Air leaks between a robot's fixed body and its turning disc; this ring has to stop it. All radii are from the disc's axis, heights downward from the body's ceiling, in mm.

The body offers a groove between radii 45.5 and 47.5, formed by two ribs 2.4 high. The disc's flat top, glass-filled nylon, is at 4.0 and reaches radius 50.2. Slots pierce it out to radius 45.2, so contact must stay outside them. Suction holds the disc at that height; without it, the disc can sink by 0.15, but never rise.

Inside the ring there is suction of up to 5,600 Pa; outside is room air with drips, detergent and grit. The disc turns at up to 21 rpm in both directions, and every bit of drag costs motor torque. The ring should push in by hand and come out again for cleaning. 120,000 a year.

The ring must seal with little force, so I let the pressure do the work. A thin lip leans outward from the groove to radius 49.3. Room air presses on its outer side and holds it on the disc; leaning inward, it would be lifted by the same pressure.

Unloaded, the lip reaches 4.5 mm down, 0.5 beyond the disc's surface. That preload closes the gap before suction builds up and outlasts the 0.15 mm of float. The lip is about 0.8 mm thick, so it bends easily. It runs well outside the slots and about 1 mm inside the disc's edge.

The band in the groove is 2.6 mm wide and is squeezed to 2. It holds by friction alone, so it needs no glue and can be pulled out. Its top corners are bevelled to lead it in.

The band is only 2.2 mm high, because silicone keeps its volume. The upper 2.0 mm go into the groove, where the squeeze makes them about 2.4 high, so that they fill it to the ceiling; the other 0.2 stand out below the ribs. A band 2.6 high would reach the ceiling before it is squeezed. Its section of 6.5 mm² is too much for a groove of 4.8, so it would swell about 0.4 mm out of the groove and take the lip along. Fitted, the lip would then reach about 0.9 mm beyond the disc's surface instead of 0.5, and its preload would drag nearly twice as hard.

Silicone stays supple and stands water and detergent. The ring is pressed in a mould that parts at the end of the lip.

The model, in build123d:

```python
"""Wheel seal; the wheel is the turning disc. Here z runs upward: the body's ceiling is at z = 17, the disc's top at z = 13."""

from build123d import *

WELL_TOP = 17
SEAL_R = 46.5
SEAL_BAND = 2.6
SEAL_SWELL = 0.4  # the band grows so much taller when the groove squeezes it, so its free top lies that far below the ceiling
GROOVE_END = 14.6
SEAL_LIP_R, SEAL_PRELOAD = 49.3, 0.5  # the lip points outward, so that suction presses it on the wheel
WHEEL_TOP = 13


def profile(*points, plane=Plane.XZ):
    """A section through (radius, height) points; a third number rounds that corner."""
    with BuildSketch() as section:
        Polygon(*[p[:2] for p in points], align=None)
        for x, y, *radius in points:
            if any(radius):
                fillet(section.vertices().sort_by_distance((x, y, 0))[0], radius[0])
    return plane * section.sketch


def turned(*points):
    return Solid.revolve(profile(*points).face(), 360, Axis.Z)


inner, outer, root, end = SEAL_R - SEAL_BAND / 2, SEAL_R + SEAL_BAND / 2, GROOVE_END - 0.2, WHEEL_TOP - SEAL_PRELOAD
top = WELL_TOP - SEAL_SWELL
with BuildPart() as seal:
    add(turned((inner + 0.5, top), (outer - 0.5, top), (outer, top - 0.6), (outer, root), (SEAL_LIP_R, end + 0.5), (SEAL_LIP_R, end), (SEAL_LIP_R - 0.7, end),
               (outer - 1.1, root), (inner, root), (inner, top - 0.6)))

result = seal.part
```
